Hanging from a fixed spider above a pump's rotor, this post carries four magnet rings, each 10 mm bore, 19 outside and 3 thick, which centre the rotor without contact. Measure from the lowest ring's underside, up positive. A thin M10 x 0.75 nut, 3 thick, clamps the rings from above. The spider has a 9 mm pilot hole from 15.7 to 19.2, then an M8 x 0.75 thread to 27.7, with a 4 mm lock nut on top. The post's height must be adjustable from above within a few tenths.

Below the rings it holds a touchdown bearing, 16 outside and 4 thick, with its lower face at -6. The shaft in it ends at -2.5, and the rotor's bore round it is 22. The rotor's own magnet rings, 20 mm bore, reach from -0.3 to 11.7, and the post goes in through them from above. The magnets pull with about 50 N; knocks add 100 N sideways at the bearing, and a sustained whirl could reach 2.2 kN. High vacuum, 300 a year.

Steel that draws the magnets' field would upset the centring, so the post is 304 stainless, turned with all its seats on one axis. A 19 mm flange, 6 thick, carries the rings on top and the touchdown bearing in a 16.03 mm pocket underneath, with 1 mm left above the shaft's end. The pocket is 0.03 mm loose and open below, so vacuum epoxy holds the bearing in it; epoxy also locks the magnets' nut.

The magnet seat is 9.98 mm. Above the M10 thread an 8.97 mm pilot guides the post in the spider, and the M8 thread sets the height. A 1.5 mm screwdriver slot in the top end turns it, at 0.75 mm per turn.

The weakest section is the 6.8 mm relief below the M8 thread. A 100 N knock acts up to 24 mm from it and bends it to about 78 MPa. A 2.2 kN whirl would take it far past yield and bend it for good. The post is meant for brief touches only. A whirl must therefore trip the motor, and the post, its rings and the touchdown bearing must be replaced before the pump runs again. So must the rotor with its shaft and magnets, and its ball bearing: the post's rings clear the rotor's brittle ones by only 0.5 mm, and a bent post lets them strike at speed.

CAD program (CadQuery, mm):

```python
"""Magnet post."""

import cadquery as cq


def steps(z, *lands):
    """Lathe profile [(diameter, z), ...] from z upward; each land is (diameter, z at which it ends)."""
    starts = [z] + [end for _, end in lands]
    return [p for start, (d, end) in zip(starts, lands) for p in ((d, start), (d, end))]


MAGNETS = 4
MAGNET_H = 3
INNER_MAGNET = (19, 10)
MAGNET_STACK = MAGNETS * MAGNET_H
PILOT_D = 9
POST_THREAD = 8
POST_FLANGE = 19
POST_FLANGE_T = 6
POST_L = 32
SLOT = 1.5
CLAMP_THREAD = 10
CLAMP_NUT = (14, 3)
RELIEF_W = 1.5
PILOT_TOP = 18.5
SAFETY = (8, 16, 4)
POST_LANDS = [(POST_FLANGE, 0), (INNER_MAGNET[1] - 0.02, MAGNET_STACK - RELIEF_W), (CLAMP_THREAD - 1.2, MAGNET_STACK),
              (CLAMP_THREAD, MAGNET_STACK + CLAMP_NUT[1]), (PILOT_D - 0.03, PILOT_TOP), (POST_THREAD - 1.2, PILOT_TOP + RELIEF_W), (POST_THREAD, POST_L - 0.6)]
POST_OUT = steps(-POST_FLANGE_T, *POST_LANDS) + [(POST_THREAD - 1.2, POST_L)]
POST_IN = steps(-POST_FLANGE_T, (SAFETY[1] + 0.03, SAFETY[2] - POST_FLANGE_T), (12, -1.5), (0, POST_L))


def section(outside, inside):
    """Half section between two lathe profiles."""
    return cq.Workplane("XZ").polyline([(d / 2, z) for d, z in outside + inside[::-1]]).close()


post = section(POST_OUT, POST_IN).revolve(360, (0, 0), (0, 1))

# a screwdriver sets the magnets' offset
slot = cq.Workplane("XY", origin=(0, 0, POST_L - SLOT)).box(POST_FLANGE, SLOT, SLOT, centered=(True, True, False))

result = post.cut(slot)
```
